An insulating arm that carries a high-voltage electrode has to be set to the container's height by hand. This part moves it. Heights are from the underside of the arm's holder.

- The holder is 160 mm high, with an 8.2 mm hole right through.
- The arm has an M8 thread 30 mm long and is guided against turning. Its centre moves from 74 to 139 mm.
- On the holder sits a position counter with an 8 mm hollow hub, from 160 to 198 mm. A knob with an 8 mm bore, 21 mm deep, follows at 198. Both grip with set screws.
- The arm must stay where it is set, without a lock. It weighs less than 5 N.
- A spring touches the lower end to earth the part, so it must conduct along its whole length.
- There is some ozone in the air.
- 40 a year.

Everything it meets has an 8 mm bore or an M8 thread, so it is a straight 8 mm rod, sawn to 218 mm. It starts level with the holder's underside, where the spring touches it, and ends 20 mm inside the knob. Stainless 304 conducts to earth and stands the ozone.

The lower 156 mm has a cut M8 thread; the rest stays plain for the counter's hub and the knob. The pitch of 1.25 mm gives a lead angle of about 3°, well below the friction angle, so the arm can't sink by itself. Full travel takes 52 turns.

The top of the travel sets the thread's length. There the arm's thread reaches 154 mm, so a thread of 153 mm would end the travel a millimetre early. The run-out, about 3 mm more, ends at 159 mm, just below the counter's hub at 160 mm. The model shows the thread as plain rod, and a comment gives its length. Both ends have a 0.5 mm chamfer for assembly.

CAD program (CadQuery, mm):

```python
"""Arm screw."""

import cadquery as cq

LEAD = 0.5  # lead-in chamfer
ARM_COUNTER_HIGH = 26
COUNTER_HUB_H = 12
HOLDER_Z = (930, 1090)
ARM_SCREW_D = 8  # M8 thread on the lower 156, drawn plain; its run-out ends below the counter's hub
STAR_Z = HOLDER_Z[1] + ARM_COUNTER_HIGH + COUNTER_HUB_H

ARM_SCREW_L = STAR_Z + 20 - HOLDER_Z[0]

result = (
    cq.Workplane("XY")
    .circle(ARM_SCREW_D / 2)
    .extrude(ARM_SCREW_L)
    .faces("<Z or >Z")
    .edges()
    .chamfer(LEAD)
)
```
